- Links a lamp's roll servo to the block that carries its head.
- Datum: roll axis; z = 0 on the horn's face, y up at zero roll.
- Horn: boss 8 mm across; four M2 threads on a 16 mm circle at 45°, 3.5 mm deep.
- Carried block: a plastic servo case, 28.5 mm wide in x, from y = −11.25 to 35.25, back face at z = 9. In each side are plain 2.1 mm holes, 4 mm deep, at z = 20 and 32, y = 4 and 28.
- A cable plugs into the case's back, so the space behind it must stay open to the hand.
- Load: 1.5 N m torque at stall, about 0.5 N m bending, and pushes along the axis.
- Quantity: 20 a year.

A floor on the horn and a leg on each side of the case make a U, which is one laser-cut blank of 1.5 mm 5052 with simple bends. It weighs little at the far end of an arm.

The legs stand 28.9 mm apart, so the case slips in with 0.2 mm a side. They are 36.5 mm high, enough to reach the holes at z = 32 with 4.5 mm to spare. Four screws hold each side. The floor has an 8.2 mm hole for the boss; at 1.5 N m its four M2 screws carry about 47 N each.

A third bend makes a 16 mm wide lip that ends at z = 9, under the case's back. Slots beside it keep the bend from tearing. The rest of that gap stays open for the plug. The lip sets the case's height, and helps the screws against pushes high on the head. It doesn't help against a push on the axis: it stands at y = 32, beyond the screws, and such a push tips the case off it. The eight screws then take it all. At 100 N the worst one carries about 27 N, or some 4 N/mm² on 3 mm of its 2.1 mm hole, which is little for the plastic.

The model, in FreeCAD:

```python
"""Head bracket."""

import math
import FreeCAD as App
import Part
from FreeCAD import Vector

CLEAR = {2: 2.4, 2.5: 2.9, 3: 3.4, 4: 4.5, 5: 5.5}
SLIP = 0.2  # play of a pilot in metal
THIN_SHEET = 1.5
SERVO_W = 28.5
SERVO_D = 34
HORN_PROUD = 2
HORN_PCD = 16
HORN_BOSS_D = 8
SERVO_BACK = HORN_PROUD + SERVO_D
SERVO_ROWS = (13, 25)  # plain holes in the carried case's sides, behind its horn's face
SERVO_COLUMNS = (4, 28)  # side holes, from the axis toward the tail
PLATE_CORNER = 2
CARRIER_X = 45  # height of the carried servo's own horn face, from which its holes are measured
BRACKET_T, BRACKET_R, BRACKET_L, BRACKET_Z = THIN_SHEET, 1.5, 36.5, (-11, 33)
BRACKET_GAP = SERVO_W + 2 * SLIP
BRACKET_STOP_W, BRACKET_STOP_H, BRACKET_RELIEF = 16, CARRIER_X - SERVO_BACK, (1.6, 4.6)  # the servo's back rests on this lip


def ring(radius, angles):
    return [(radius * math.cos(math.radians(a)), radius * math.sin(math.radians(a))) for a in angles]


LIGHT_HORN_HOLES = ring(HORN_PCD / 2, range(45, 360, 90))
BRACKET_SCREWS = [(CARRIER_X - row, col) for row in SERVO_ROWS for col in SERVO_COLUMNS]

outer, (low, high), (relief_w, relief_l) = BRACKET_GAP + 2 * BRACKET_T, BRACKET_Z, BRACKET_RELIEF


def rounded_block(width, height, z, radius):
    """Block along Y with its two long bottom edges rounded."""
    block = Part.makeBox(width, high - low, height, Vector(-width / 2, low, z))
    edges = [e for e in block.Edges
             if abs(e.CenterOfMass.z - z) < 1e-3 and abs(abs(e.CenterOfMass.x) - width / 2) < 1e-3]
    return block.makeFillet(radius, edges)


bracket = rounded_block(outer, BRACKET_L, 0, BRACKET_R + BRACKET_T)
bracket = bracket.cut(rounded_block(BRACKET_GAP, 2 * BRACKET_L, BRACKET_T, BRACKET_R))
top_edges = [e for e in bracket.Edges
             if abs(e.CenterOfMass.z - BRACKET_L) < 1e-3 and abs(e.Length - BRACKET_T) < 1e-3]
bracket = bracket.makeFillet(PLATE_CORNER, top_edges)

# horn boss and screws
holes = [Part.makeCylinder((HORN_BOSS_D + SLIP) / 2, BRACKET_T)]
holes += [Part.makeCylinder(CLEAR[2] / 2, BRACKET_T, Vector(x, y, 0)) for x, y in LIGHT_HORN_HOLES]
bracket = bracket.cut(holes)

# opening for the lip, with a round-ended relief on each side
bend, inner = high - BRACKET_R - BRACKET_T, high - BRACKET_T
x_in, x_mid, x_out = BRACKET_STOP_W / 2, (BRACKET_STOP_W + relief_w) / 2, BRACKET_STOP_W / 2 + relief_w
y_end, y_arc, y_open = high - relief_l, high - relief_l + relief_w / 2, high + relief_l
opening = Part.Wire([
    Part.LineSegment(Vector(-x_out, y_open, 0), Vector(-x_out, y_arc, 0)).toShape(),
    Part.Arc(Vector(-x_out, y_arc, 0), Vector(-x_mid, y_end, 0), Vector(-x_in, y_arc, 0)).toShape(),
    Part.LineSegment(Vector(-x_in, y_arc, 0), Vector(-x_in, bend, 0)).toShape(),
    Part.LineSegment(Vector(-x_in, bend, 0), Vector(x_in, bend, 0)).toShape(),
    Part.LineSegment(Vector(x_in, bend, 0), Vector(x_in, y_arc, 0)).toShape(),
    Part.Arc(Vector(x_in, y_arc, 0), Vector(x_mid, y_end, 0), Vector(x_out, y_arc, 0)).toShape(),
    Part.LineSegment(Vector(x_out, y_arc, 0), Vector(x_out, y_open, 0)).toShape(),
    Part.LineSegment(Vector(x_out, y_open, 0), Vector(-x_out, y_open, 0)).toShape(),
])
bracket = bracket.cut(Part.Face(opening).extrude(Vector(0, 0, BRACKET_T)))

# the lip, bent up between two reliefs
x0 = -BRACKET_STOP_W / 2
bend_z = BRACKET_R + BRACKET_T
diagonal = math.sqrt(0.5)
outer_mid = Vector(x0, bend + bend_z * diagonal, bend_z - bend_z * diagonal)
inner_mid = Vector(x0, bend + BRACKET_R * diagonal, bend_z - BRACKET_R * diagonal)
lip = Part.Wire([
    Part.Arc(Vector(x0, bend, 0), outer_mid, Vector(x0, high, bend_z)).toShape(),
    Part.LineSegment(Vector(x0, high, bend_z), Vector(x0, high, BRACKET_STOP_H)).toShape(),
    Part.LineSegment(Vector(x0, high, BRACKET_STOP_H), Vector(x0, inner, BRACKET_STOP_H)).toShape(),
    Part.LineSegment(Vector(x0, inner, BRACKET_STOP_H), Vector(x0, inner, bend_z)).toShape(),
    Part.Arc(Vector(x0, inner, bend_z), inner_mid, Vector(x0, bend, BRACKET_T)).toShape(),
    Part.LineSegment(Vector(x0, bend, BRACKET_T), Vector(x0, bend, 0)).toShape(),
])
bracket = bracket.fuse(Part.Face(lip).extrude(Vector(BRACKET_STOP_W, 0, 0))).removeSplitter()

# servo screws, through both sides
screws = [Part.makeCylinder(CLEAR[2.5] / 2, 2 * outer, Vector(-outer, y, z), Vector(1, 0, 0))
          for z, y in BRACKET_SCREWS]
bracket = bracket.cut(screws)

result = bracket
Part.show(result)
```
